A battery pack 172 × 40 mm is closed from below by this shallow cover, 30,000 a year, in V-0 material. Taking x, y, z from centreline, mid-length and the pack's bottom face, the deep case above meets it at z 4.5 with an opening of 37.8 × 169.8 mm, and offers grooves along its long walls at z 5.5 and two windows in the far wall, 6.4 × 2.4, at x ±9, z 14.5; cells of 18.4 mm diameter, ending at y 82.4, have their axes at x ±9.4, z 10.5. In front, a 2.2 mm pan-head screw at x 0, y −74.3 must clamp a circuit board whose underside is at z 6.8, fourteen 2 mm wires leave in a row on the left between y −82 and −51.5, centred at z 3.8, and the underside carries labels up to 24 mm wide that may not stand proud. The wires come with a moulded strain relief, whose foot, from x −14.6 to −11.5, the cover must hold against a pull. Inside the front wall a latch bolt, 3.4 mm thick and 8 mm high, slides along x, centred at y −82.9 with its underside at z 6.8; its nose, whose underside is at z 7.8, leaves through an opening in the left wall that runs down to the seam. A finger groove 1 mm deep, centred at y −81.3, crosses the middle of the underside for pulling the pack out.

There is 1.3 mm between the cells and the bottom face, so the floor is 1.1 mm and clears them by 0.2. The corners under round cells are empty, which allows two long bevels of about 30°. It is injection-moulded in PC-ABS V0.

Tongues 2 mm high fit 0.1 mm inside the case. Ridges on them, 112 mm long and 0.3 mm proud, snap into the grooves. The cells leave no room for a screw at the far end, so two hooks catch the windows there. They bend 0.5 mm over about 8.9 mm, a strain near 1%.

The screw's head sits in a 4.8 mm deep well with 2 mm of plastic under it, and the well's top presses on the board. A notch with a ledge at z 2.8 carries the wires. Label fields are sunk 0.2 mm, leaving 0.9 mm of floor. Ridges and barbs need slides in the mould.

CAD program (CadQuery, mm):

```python
"""Lid."""

import math

import cadquery as cq

LENGTH = 172
WIDTH = 40
SEAM = 4.5
WALL = 1.1
DRAFT, RIB_DRAFT, RIB, PLAY = 1, 0.5, 1, 0.1
END = LENGTH / 2
SIDE = WIDTH / 2
IN_END, IN_SIDE = END - WALL, SIDE - WALL
CORNER = 1
INSIDE_R = WALL / 2
LID_FLAT, LID_RIM = 27, 0.8
BEVEL = math.atan((SEAM - LID_RIM) / (SIDE - LID_FLAT / 2))
CREASE_X = LID_FLAT / 2 - WALL * math.tan(BEVEL / 2)  # where the bevel begins inside
GRIP_Y, GRIP_SPAN, GRIP_R, GRIP_DEPTH = -81.3, 14, 4.4, 1
FIELD_W, FIELD_DEPTH, FIELD_CUT = 24.6, 0.2, 3
MARK_FIELD, LABEL_FIELD = (51.6, 76.8), (-51.5, 41.8)
NOTCH, NOTCH_X = (-82, -51.5), -17.2
TONGUE_T, TONGUE_H, TONGUE_END = 0.9, 2, END - 5
HOOK_X, HOOK_W, HOOK_Z, HOOK_NOSE, BARB = 9, 6, 13.5, 2, 0.5
DETENT_Y, DETENT_L, DETENT_Z, DETENT = 10, 112, 5.5, 0.3
SCREW_Y, WELL_D, SEAT_Z = -74.3, 5.8, 4.8
SCREW_HOLE = 2.5
LATCH_Z = 10.8
RUN = 0.2
NOSE_H = 6
BOLT_T = 3.4
BOLT_H = 8
BOLT_Y = -82.9
LEDGES_X = (-14, -5)
BOARD_Z = 6.8
BOARD_LAP = 1
ARM_X = -0.3
LID_POSTS_Y = (-30, 3)
WIRE_D, WIRE_Y, WIRE_Z = 2, -53.5, 3.8
LEDGE_Z = WIRE_Z - WIRE_D / 2
RELIEF_X = (-14.6, -11.5)
WAYS = 7


def between(z, x0, x1, y0, y1):
    """A rectangle by its edges, at the height z."""
    return cq.Workplane("XY", origin=((x0 + x1) / 2, (y0 + y1) / 2, z)).rect(abs(x1 - x0), abs(y1 - y0))


def across(middle):
    """The two faces of a rib."""
    return middle - RIB / 2, middle + RIB / 2


def ribs(root, tip, *outlines):
    """Drafted ribs between the heights root and tip; each outline is that of the tip."""
    spread = (tip - root) * math.tan(math.radians(RIB_DRAFT))
    part = cq.Workplane("XY")
    for x0, x1, y0, y1 in outlines:
        foot = between(root, x0 - spread, x1 + spread, y0 - spread, y1 + spread)
        part = part.union(foot.extrude(tip - root, taper=RIB_DRAFT))
    return part


def grip(radius, under):
    """The finger groove's round-ended form, for a face at z = 0; only what lies more than under above that face."""
    x, d = GRIP_SPAN / 2, radius * math.sqrt(0.5)
    above = cq.Workplane("XY", origin=(0, GRIP_Y, under)).box(WIDTH, 4 * radius, 2 * radius, centered=(True, True, False))
    return (
        cq.Workplane("XY", origin=(0, GRIP_Y, GRIP_DEPTH - GRIP_R))
        .moveTo(-x - radius, 0)
        .threePointArc((-x - d, d), (-x, radius))
        .lineTo(x, radius)
        .threePointArc((x + d, d), (x + radius, 0))
        .close()
        .revolve(360, (0, 0), (1, 0))
        .intersect(above)
    )


def detents(length):
    """A ridge along each of the lid's tongues keeps the seam shut; its groove in the case is shallow enough to strip off the core"""
    root, rise = IN_SIDE - 2 * PLAY, DETENT + PLAY
    return (
        cq.Workplane("XZ", origin=(0, DETENT_Y, 0))
        .polyline([(root, DETENT_Z - rise), (root + rise, DETENT_Z), (root + rise, DETENT_Z + RUN), (root, SEAM + TONGUE_H)])
        .close()
        .extrude(length / 2, both=True)
        .mirror("YZ", union=True)
    )


def lid_room():
    """The hollow of the lid, between its tongues."""
    x = IN_SIDE - PLAY - TONGUE_T
    half = [(CREASE_X, WALL), (x - 0.05, WALL + (x - 0.05 - CREASE_X) * math.tan(BEVEL)), (x, SEAM + TONGUE_H)]
    ends = (
        cq.Workplane("XY", origin=(0, 0, SEAM + TONGUE_H))
        .rect(WIDTH, 2 * IN_END)
        .extrude(-SEAM - TONGUE_H, taper=DRAFT)
    )
    return (
        cq.Workplane("XZ")
        .polyline(half + [(-u, v) for u, v in reversed(half)])
        .close()
        .extrude(END, both=True)
        .intersect(ends)
        .edges("not >Z")
        .fillet(INSIDE_R)
    )


WIRES_Y = [WIRE_Y - k * WIRE_D for k in range(2 * WAYS)]

hook, bolt_under = IN_END - 0.3, LATCH_Z - BOLT_H / 2 - RUN
lid = (
    cq.Workplane("XY", origin=(0, 0, SEAM))
    .placeSketch(cq.Sketch().rect(WIDTH, LENGTH).vertices().fillet(CORNER))
    .extrude(-SEAM, taper=DRAFT)
)
bevel = (
    cq.Workplane("XZ")
    .polyline([(LID_FLAT / 2, 0), (SIDE, 0), (SIDE, SEAM - LID_RIM)])
    .close()
    .extrude(END, both=True)
)
lid = lid.cut(bevel).cut(bevel.mirror("YZ"))

# tongues that locate it in the case
tongue = IN_SIDE - PLAY
lid = lid.union(
    ribs(
        SEAM,
        SEAM + TONGUE_H,
        (tongue - 2 * TONGUE_T, tongue, -TONGUE_END, TONGUE_END),
        (-tongue, 2 * TONGUE_T - tongue, NOTCH[1] + TONGUE_T, TONGUE_END),
    )
)
lid = lid.cut(lid_room())
lid = lid.union(grip(GRIP_R + WALL, WALL / 2)).cut(grip(GRIP_R, 0))

# sunk fields for the moulder's marks and the labels
label_field = (
    between(0, -FIELD_W / 2, FIELD_W / 2, *LABEL_FIELD)
    .extrude(FIELD_DEPTH)
    .edges("|Z and >X and <Y")
    .chamfer(FIELD_CUT)
)
mark_field = between(0, -FIELD_W / 2, FIELD_W / 2, *MARK_FIELD).extrude(FIELD_DEPTH)
lid = lid.cut(label_field).cut(mark_field)

# harness notch: the wires lie in one row on its ledge
lid = lid.cut(between(0, -SIDE, NOTCH_X, *NOTCH).extrude(SEAM))
lid = lid.cut(between(LEDGE_Z, -SIDE, -LID_FLAT / 2, *NOTCH).extrude(SEAM - LEDGE_Z))

# the strain relief sits between the ledge's shoulder and a rib
shoulder = RELIEF_X[0] - PLAY
lid = lid.union(
    cq.Workplane("XZ", origin=(0, NOTCH[1], 0))
    .polyline([(shoulder, LEDGE_Z), (NOTCH_X + PLAY, LEDGE_Z), (shoulder, WALL)])
    .close()
    .extrude(NOTCH[1] - NOTCH[0])
)
lid = lid.union(ribs(WALL, LEDGE_Z - RUN, (RELIEF_X[1] + PLAY, RELIEF_X[1] + PLAY + RIB, WIRES_Y[-1], WIRES_Y[0])))

# screw well
lid = lid.union(
    cq.Workplane("XY", origin=(0, SCREW_Y, WALL)).circle(WELL_D / 2 + WALL).extrude(BOARD_Z - WALL, taper=DRAFT)
)
lid = lid.cut(cq.Workplane("XY", origin=(0, SCREW_Y, 0)).circle(WELL_D / 2).extrude(SEAT_Z, taper=DRAFT))
lid = lid.cut(cq.Workplane("XY", origin=(0, SCREW_Y, 0)).circle(SCREW_HOLE / 2).extrude(BOARD_Z))

# ribs under the board and the bolt, and a tab that shuts the bolt's port
lid = lid.union(ribs(WALL, BOARD_Z, *[(-LID_FLAT / 2, ARM_X - BOARD_LAP, *across(y)) for y in LID_POSTS_Y]))
lid = lid.union(ribs(WALL, bolt_under, *[(*across(x), 0.15 - IN_END, NOTCH[0] - RUN) for x in LEDGES_X]))
lid = lid.union(
    ribs(SEAM, LATCH_Z - NOSE_H / 2 - RUN, (PLAY - SIDE, -IN_SIDE - PLAY, BOLT_Y - BOLT_T / 2, NOTCH[0]))
)
lid = lid.union(detents(DETENT_L))

# snap hooks at the far end
finger = (
    cq.Workplane("YZ")
    .polyline(
        [
            (hook - 1.1, WALL),
            (hook + 0.4, WALL),
            (hook + 0.4, SEAM),
            (hook + 0.15, SEAM),
            (hook, HOOK_Z - PLAY),
            (IN_END - 0.15 + BARB, HOOK_Z - PLAY),
            (IN_END - 0.15 + BARB, HOOK_Z + 0.3),
            (hook - 0.2, HOOK_Z + HOOK_NOSE),
            (hook - 0.7, HOOK_Z + HOOK_NOSE),
        ]
    )
    .close()
    .extrude(HOOK_W / 2, both=True)
)
lid = lid.union(finger.translate((-HOOK_X, 0, 0))).union(finger.translate((HOOK_X, 0, 0)))

result = lid
```
